- Closes the right side and right front corner of a tine head, below its plastic hood.
- Coordinates with the head raised: x to the rear, y to the right, z up, from the floor under the rear axle.
- Side fixings: three M6 posts ending at y = 673, at (x, z) = (255, 820), (265, 650) and (500, 640).
- Front fixing: an M8 thread at y = 440, z = 942, in a face at x = 180.
- Hood: 5 mm wall, 1,350 mm wide, and it grows and shrinks by a few millimetres. Its rim falls from z = 991 at x = 178 by 26° to the rear, and ends at x = 687. The panel supports its side.
- A trim plate is riveted outside with 4 mm rivets at (275, 878), (468, 758) and (660, 636).
- The rear tyre passes in front as the head sinks: between y = 355 and 595 keep above z = 410.
- Flying sand, wet grass; 150 a year.

The hood moves with temperature, so the panel must carry it without gripping it. An 18 mm ledge, bent inward along the sloping top of the side, does that: a 5 mm wall can shift on it and still rest.

Everything else is flat or a plain bend, so 2 mm DC01, laser-cut and bent, suits the volume. Bare, it would rust in wet grass, so it is painted all over after bending. The front wall at x = 178 and the side at y = 675 meet through a bevel, 27 by 20 mm. It blunts the corner and stiffens it with two bends.

The front's lower edge rises from z = 436 at the outside to 490 farther in, clear of the tyre's path. The side reaches down to z = 425 at the front and steps up behind.

Three 6.6 mm holes meet the posts, a 9 mm hole the front fixing, and three 4.1 mm holes the trim's rivets.

The part in CadQuery (millimetres):

```python
"""Right head panel."""

import cadquery as cq
from math import atan2, cos, hypot, pi, radians, sin, tan

SKIN, SKIN_BEND = 2, 2  # covers: sheet and inner bend radius
CLEAR = {4: 4.5, 5: 5.5, 6: 6.6, 8: 9, 10: 11, 12: 13.5, 16: 16.5}  # clearance holes
FRAME_HALF = 275
HOOD_HALF = 675
HOOD_FRONT = 178
HOOD_REAR = 687
RIM_Z = 991
RIM_SLOPE = 26
HOOD_LEDGE = 18
PANEL_SCREWS = [(255, 820), (265, 650), (500, 640)]
PANEL_BOLT = (440, 942)
STRIPE_RIVETS = [(275, 878), (468, 758), (660, 636)]
OUTER_BEND = SKIN + SKIN_BEND


def rim_z(x):
    return RIM_Z - (x - HOOD_FRONT) * tan(radians(RIM_SLOPE))


def on_line(p, q, u):
    """The point at u on the line through p and q."""
    return (u, p[1] + (q[1] - p[1]) * (u - p[0]) / (q[0] - p[0]))


def upright_bend(center, start, end, low, high):
    """A bend about a vertical axis, between two angles and two heights."""

    def at(r, a):
        return (r * cos(a), r * sin(a))

    middle = (start + end) / 2
    return (
        cq.Workplane("XY", origin=(*center, low))
        .moveTo(*at(OUTER_BEND, start))
        .threePointArc(at(OUTER_BEND, middle), at(OUTER_BEND, end))
        .lineTo(*at(SKIN_BEND, end))
        .threePointArc(at(SKIN_BEND, middle), at(SKIN_BEND, start))
        .close()
        .extrude(high - low)
    )


def make_right_head_panel():
    top, corner = rim_z(HOOD_FRONT + 3), HOOD_FRONT + 27
    edge = HOOD_HALF - 20  # where front and bevel would meet
    run, rise = corner - HOOD_FRONT, HOOD_HALF - edge
    width = hypot(run, rise)
    turn = atan2(run, rise)  # from front to bevel
    front_back = OUTER_BEND * tan(turn / 2)
    flank_back = OUTER_BEND * tan((pi / 2 - turn) / 2)

    # front, in y and z
    front_low = on_line((edge, 436), (366, 490), edge - front_back)
    front = (
        cq.Workplane("YZ", origin=(HOOD_FRONT, 0, 0))
        .polyline([
            (edge - front_back, top),
            front_low,
            (366, 490),
            (350, 750),
            (FRAME_HALF + 5, 750),
            (FRAME_HALF + 5, top),
        ])
        .close()
        .pushPoints([PANEL_BOLT])
        .circle(CLEAR[8] / 2)
        .extrude(SKIN)
    )

    # bevel, along its width and z
    low_line = (0, 436), (width, 425)
    high_line = (0, top), (width, rim_z(corner + 2))
    bevel_low = [on_line(*low_line, u) for u in (front_back, width - flank_back)]
    bevel_high = [on_line(*high_line, u) for u in (front_back, width - flank_back)]
    bevel = (
        cq.Workplane(cq.Plane(origin=(HOOD_FRONT, edge, 0), xDir=(run, rise, 0), normal=(rise, -run, 0)))
        .polyline([*bevel_low, *reversed(bevel_high)])
        .close()
        .extrude(SKIN)
    )

    # flank, in x and z, with a notch for the bend of the ledge
    slope = radians(RIM_SLOPE)
    ledge_start, ledge_end = corner + 16, HOOD_REAR - 6

    def below_rim(x, along, depth):
        return (
            x + along * cos(slope) - depth * sin(slope),
            rim_z(x) - along * sin(slope) - depth * cos(slope),
        )

    flank_low = on_line((corner, 425), (470, 460), corner + flank_back)
    flank_high = on_line((corner, rim_z(corner + 2)), (corner + 8, rim_z(corner + 8)), corner + flank_back)
    flank = (
        cq.Workplane("XZ", origin=(0, HOOD_HALF, 0))
        .polyline([
            flank_low,
            flank_high,
            (corner + 8, rim_z(corner + 8)),
            below_rim(ledge_start, -SKIN, 0),
            below_rim(ledge_start, -SKIN, OUTER_BEND),
            below_rim(ledge_end, SKIN, OUTER_BEND),
            below_rim(ledge_end, SKIN, 0),
            (HOOD_REAR, rim_z(HOOD_REAR)),
            (663, 548),
            (460, 522),
            (470, 460),
        ])
        .close()
        .pushPoints(PANEL_SCREWS)
        .circle(CLEAR[6] / 2)
        .pushPoints(STRIPE_RIVETS)
        .circle(4.1 / 2)
        .extrude(SKIN)
    )

    # ledge with its bend, drawn across the rim
    outer_mid = OUTER_BEND - OUTER_BEND * cos(pi / 4)
    inner_mid = OUTER_BEND - SKIN_BEND * cos(pi / 4)
    ledge = (
        cq.Workplane(cq.Plane(
            origin=(ledge_start, HOOD_HALF, rim_z(ledge_start)),
            xDir=(0, -1, 0),
            normal=(cos(slope), 0, -sin(slope)),
        ))
        .moveTo(0, OUTER_BEND)
        .threePointArc((outer_mid, outer_mid), (OUTER_BEND, 0))
        .lineTo(HOOD_LEDGE, 0)
        .lineTo(HOOD_LEDGE, SKIN)
        .lineTo(OUTER_BEND, SKIN)
        .threePointArc((inner_mid, inner_mid), (SKIN, OUTER_BEND))
        .close()
        .extrude((ledge_end - ledge_start) / cos(slope))
    )

    front_bend = upright_bend(
        (HOOD_FRONT + OUTER_BEND, edge - front_back), pi, pi - turn,
        max(front_low[1], bevel_low[0][1]), min(top, bevel_high[0][1]),
    )
    flank_bend = upright_bend(
        (corner + flank_back, HOOD_HALF - OUTER_BEND), pi - turn, pi / 2,
        max(bevel_low[1][1], flank_low[1]), min(bevel_high[1][1], flank_high[1]),
    )
    return front.union(front_bend).union(bevel).union(flank_bend).union(flank).union(ledge, tol=1e-4)


result = make_right_head_panel()
```
